Please design the body of a subsea gripper. It joins two swinging jaws to a hydraulic wrist and closes the wrist's cylinder. Measure from the wrist face, which is 115 mm across.

Behind the face is a 45 H8 seat 11 mm deep, then a 42 mm bore where closing oil enters. Six M8 bolts reach 8 mm forward on a 90 mm circle, with a 5 mm dowel on the same circle, midway between two of them. A 25 mm rod runs through the middle at 207 bar, and its piston stops against you 21 mm behind the face with 28.7 kN.

The jaws turn on two parallel 14 mm pins, 26.5 mm ahead of the face and 41 mm either side of the centre. Each jaw is 44.6 mm wide over its thrust flanges and loads its pin with up to 30 kN. Shut, the heels come within 6.5 mm of the face. They need flushing and greasing from outside in silty sea water. We need 30 a year.

The rod gland, spigot and outside must share one axis, so the body is turned from bar, then slotted and pocketed. The steel is martensitic stainless (EN 1.4418), bought tempered for sea water.

The slot is 45 mm wide, which leaves the jaws 0.4 mm of end play. A recess in its floor clears the shut heels by 0.5 mm. The cheeks are 5 mm thick at the pins, bored 14 mm on one side and 12 mm on the other, so a shouldered pin can be drawn against the far cheek. Both bores are reamed in line.

The gland holds a wiper, two guide bands and two seals within 27 mm. The spigot is 44.96 mm across, and its 38 mm nose lets the closing oil past. The two bolt holes in line with the slot break into it, but 8.5 mm of floor remains for the 8 mm of bolt. Channels 19 mm wide along the inside of the cheeks, open at the front, admit a grease needle and flushing water.

The part in CadQuery (millimetres):

```python
"""Body. X runs from its front face toward the wrist, whose face is at X = 52.5; the pins lie along Y."""

from math import cos, radians, sin, tan
import cadquery as cq

PIVOT_X, PIVOT_Z = 26, 41
LEAD_IN = 20  # cones that a seal passes
EDGE = 0.5
TAP_MOUTH = 0.2  # chamfer of tapped holes
BODY_D, BODY_L, NOSE_R = 115, 52.5, 9
BODY_H, CROWN_R = 110, 105  # top and bottom are eased behind the jaws
SEAM_XS, SEAM_W, SEAM_DEPTH = (8.5, 46.5), 0.5, 0.3
SLOT_W, SLOT_DEPTH = 45, 44
RECESS_X, RECESS_W, RECESS_H, RECESS_R = 46.5, 42, 74, 8.5  # room in the slot's floor for the heels of the shut jaws
KEYWAY_R, KEYWAY_Y, KEYWAY_CHAMFER, KEYWAY_CORNER = 9.5, 25.5, 2, 2.5  # ways in the cheeks, by which the heels are flushed and greased
POCKET_R, POCKET_Y, POCKET_FILLET = 16.5, 27.5, 1.5
BOLT_COUNT, BOLT_CIRCLE, BOLT_D, BOLT_PITCH, BOLT_TAP_DEPTH, BOLT_DRILL_DEPTH = 6, 90, 8, 1.25, 11, 14  # to suit the wrist
DOWEL_D = 5
DOWEL_IN = 5.5
DOWEL_SEAT = 4.98
SEAT_D, SPIGOT_PLAY, SPIGOT_L = 45, 0.04, 21  # H8/f7
SPIGOT_NOSE_D, SPIGOT_NOSE_L, SPIGOT_LEAD, GLAND_LEAD = 38, 11, 1.5, 1  # the closing oil passes round the nose
STATIC_GROOVE_D = 40.8
STATIC_GROOVE_W = 4.6
STATIC_GROOVE_AT = 2
ROD_D = 25
METAL_GAP = 0.3
SEAL_W = 3.2
SEAL_DEPTH = 3.75
BAND_T = 1.55
ROD_BAND_W = 4
WIPER_D = 31
WIPER_W = 4
WIPER_MOUTH_D = 27.5
LAND, BAND_LAND, SEAL_LAND = 1.2, 1.7, 1.8  # between grooves; the thickest backs a seal
WIPER_X = RECESS_X + LAND
ROD_BAND_XS = tuple(WIPER_X + WIPER_W + LAND + i * (ROD_BAND_W + BAND_LAND) for i in range(2))
ROD_SEAL_XS = tuple(ROD_BAND_XS[-1] + ROD_BAND_W + LAND + i * (SEAL_W + SEAL_LAND) for i in range(2))
PIN_D = 14
PIN_STUB_D = 12
TAPER = tan(radians(LEAD_IN))


def polar(r, angle):
    return r * cos(radians(angle)), r * sin(radians(angle))


def bolt_places():
    return [polar(BOLT_CIRCLE / 2, (i + 0.5) * 360 / BOLT_COUNT) for i in range(BOLT_COUNT)]


def ring(x, width, inner_r, outer_r):
    """A ring about the X axis, from x toward the wrist."""
    return cq.Workplane("YZ", origin=(x, 0, 0)).circle(outer_r).circle(inner_r).extrude(width)


def jaw_slot():
    """The jaw slot with the two keyways."""
    keyways = cq.Workplane("YZ").slot2D(2 * (KEYWAY_Y + KEYWAY_R), 2 * KEYWAY_R).extrude(SLOT_DEPTH)
    return (
        cq.Workplane("YZ")
        .rect(SLOT_W, BODY_D + 20)
        .extrude(SLOT_DEPTH)
        .union(keyways)
        .edges("|X")
        .filter(lambda e: abs(abs(e.Center().y) - SLOT_W / 2) < 1e-6 and abs(e.Center().z) < 2 * KEYWAY_R)
        .fillet(KEYWAY_CORNER)
    )


def pin_pocket():
    """Above its floor on Z = 0, round the pin and open toward +Y."""
    return (
        cq.Workplane("XY")
        .center(0, POCKET_R)
        .slot2D(4 * POCKET_R, 2 * POCKET_R, 90)
        .extrude(BODY_D / 2)
        .faces("<Z")
        .edges()
        .fillet(POCKET_FILLET)
    )


def tapped_hole(d, drill_d, tap_depth, drill_depth):
    """A blind thread below Z = 0, with its chamfer and the 140 degree point of its drill."""
    r, core = d / 2, drill_d / 2
    return (
        cq.Workplane("XZ")
        .polyline([(0, 0), (0, -drill_depth - core * tan(radians(20))), (core, -drill_depth), (core, -tap_depth), (r, -tap_depth),
                   (r, -TAP_MOUTH), (r + TAP_MOUTH, 0)])
        .close()
        .revolve(360, (0, 0), (0, 1))
    )


r, end, bore = BODY_D / 2, BODY_L + SPIGOT_L, (ROD_D + METAL_GAP) / 2
spigot, nose = (SEAT_D - SPIGOT_PLAY) / 2, end - SPIGOT_NOSE_L
body = (
    cq.Workplane("XY")
    .polyline([(0, bore), (end - GLAND_LEAD, bore), (end, bore + GLAND_LEAD * TAPER), (end, SPIGOT_NOSE_D / 2 - EDGE), (end - EDGE, SPIGOT_NOSE_D / 2),
               (nose, SPIGOT_NOSE_D / 2), (nose, spigot - SPIGOT_LEAD * TAPER), (nose - SPIGOT_LEAD, spigot), (BODY_L, spigot),
               (BODY_L, r - EDGE), (BODY_L - EDGE, r), (0, r)])
    .close()
    .revolve(360, (0, 0), (1, 0))
    .faces("<X")
    .edges(cq.selectors.RadiusNthSelector(-1))
    .fillet(NOSE_R)
)
for x in SEAM_XS:
    body = body.cut(ring(x - SEAM_W / 2, SEAM_W, r - SEAM_DEPTH, r + SEAM_DEPTH))
body = body.cut(ring(BODY_L + STATIC_GROOVE_AT, STATIC_GROOVE_W, STATIC_GROOVE_D / 2, STATIC_GROOVE_D / 2 + SEAL_DEPTH))
for x in ROD_SEAL_XS:
    body = body.cut(ring(x, SEAL_W, ROD_D / 2, ROD_D / 2 + SEAL_DEPTH))
for x in ROD_BAND_XS:
    body = body.cut(ring(x, ROD_BAND_W, ROD_D / 2, ROD_D / 2 + BAND_T))
body = body.cut(ring(WIPER_X, WIPER_W, ROD_D / 2, WIPER_D / 2))
body = body.cut(ring(0, WIPER_X, ROD_D / 2, WIPER_MOUTH_D / 2))
for side in (1, -1):
    body = body.intersect(cq.Workplane("YZ").center(0, side * (BODY_H / 2 - CROWN_R)).circle(CROWN_R).extrude(end))

# jaw slot, its recess, and the keyways
body = body.cut(jaw_slot())
body = body.cut(cq.Workplane("YZ").rect(RECESS_W, RECESS_H).extrude(RECESS_X).edges("|X").fillet(RECESS_R))
body = body.cut(
    cq.Workplane("YZ")
    .slot2D(2 * (KEYWAY_Y + KEYWAY_R + KEYWAY_CHAMFER), 2 * (KEYWAY_R + KEYWAY_CHAMFER))
    .extrude(2 * KEYWAY_CHAMFER, taper=45)
)
body = body.cut(
    cq.Workplane("XY")
    .polyline([(0, -SLOT_W / 2 - EDGE), (EDGE + 1, 1 - SLOT_W / 2), (EDGE + 1, SLOT_W / 2 - 1), (0, SLOT_W / 2 + EDGE)])
    .close()
    .extrude(r, both=True)
)

# pockets for the pin ends, and the pin bores
pocket = pin_pocket().val()
for side, d in ((-1, PIN_D), (1, PIN_STUB_D)):
    for up in (1, -1):
        floor = cq.Plane(origin=(PIVOT_X, side * POCKET_Y, up * PIVOT_Z), xDir=(-side * up, 0, 0), normal=(0, side, 0))
        body = (
            body.cut(cq.Workplane(obj=pocket.moved(floor.location)))
            .copyWorkplane(cq.Workplane(floor))
            .pushPoints([(0, 0)])
            .cskHole(d, d + 2 * EDGE, 90, POCKET_Y)
        )

# threads for the wrist's bolts, and the dowel's hole
wrist_face = cq.Workplane("YZ", origin=(BODY_L, 0, 0))
thread = tapped_hole(BOLT_D, BOLT_D - BOLT_PITCH, BOLT_TAP_DEPTH, BOLT_DRILL_DEPTH).val()
body = (
    body.cut(wrist_face.pushPoints(bolt_places()).eachpoint(lambda loc: thread.moved(loc), True))
    .copyWorkplane(wrist_face)
    .pushPoints([(BOLT_CIRCLE / 2, 0)])
    .cskHole(DOWEL_SEAT, DOWEL_D + 2 * EDGE, 90, DOWEL_IN + EDGE)
)

result = body
```
